A monitor's tilt joint holds by friction. A blade turns in a fork between two friction washers, pressed together by springs on a bolt. This part passes the springs' force to one of the washers and must not turn with the blade.

Datum: the tilt axis.

- Springs: 1,125 N, on a ring 16 mm across.
- Friction washer: 32 mm outside, 8.2 bore. The blade behind it supports it only outside 25.4 mm.
- The fork's flat back wall is 20 mm from the axis. Between washer and fork ear there is 2.78 mm of room along the axis, and the part must be free to move there.
- The bolt is 7.94 mm across. Where it passes through the part, it can shift 0.09 mm off the axis.
- Friction torque on the part: up to 4.9 N m, either way. Rotary play should stay below 1 degree.
- Indoor use, 20,000 a year.

Force comes in at 8 mm radius and leaves at about 14.4, so the plate bends like a dish. At 2.28 mm thick the average stress across its diameter is 1,125 × 6.4 / π over 20.6 mm³, about 110 MPa. S355 carries that, and 0.5 mm of room is left for the plate to float.

One side is a half circle of 32 mm, to match the washer. The other runs straight back to a flat edge that lies against the fork's wall and stops the plate turning. No key or tab is needed, so it is blanked and pierced in one stroke and zinc plated.

Play at that edge would let the monitor sag. The hole is 8.2 mm, 0.13 mm larger in radius than the bolt, and the edge is 20.13 mm from its centre. The bolt therefore holds the edge to the wall, and only the bolt's own 0.09 mm of play remains. Over the 29 mm flat that is about 0.7 degrees in all.

The part in CadQuery (millimetres):

```python
"""Tilt plate. Its straight edge lies at the back of the fork, so that it can't turn with the blade."""

import cadquery as cq

FORK_WALL = 20
LINING_D, TILT_PLATE_T, TILT_PLATE_HOLE = 32, 2.28, 8.2
TILT_PLATE_AHEAD = 0.13  # the plate's hole lies ahead of the tilt axis by its play, so that the bolt holds the plate to the back of the fork

plate = (
    cq.Workplane("XY")
    .moveTo(0, -LINING_D / 2)
    .threePointArc((LINING_D / 2, 0), (0, LINING_D / 2))
    .hLineTo(-(FORK_WALL + TILT_PLATE_AHEAD))
    .vLineTo(-LINING_D / 2)
    .close()
    .extrude(TILT_PLATE_T)
    .edges("|Z and <X")
    .fillet(1.5)
    .faces(">Z")
    .workplane(origin=(0, 0, 0))
    .hole(TILT_PLATE_HOLE)
)

result = plate
```
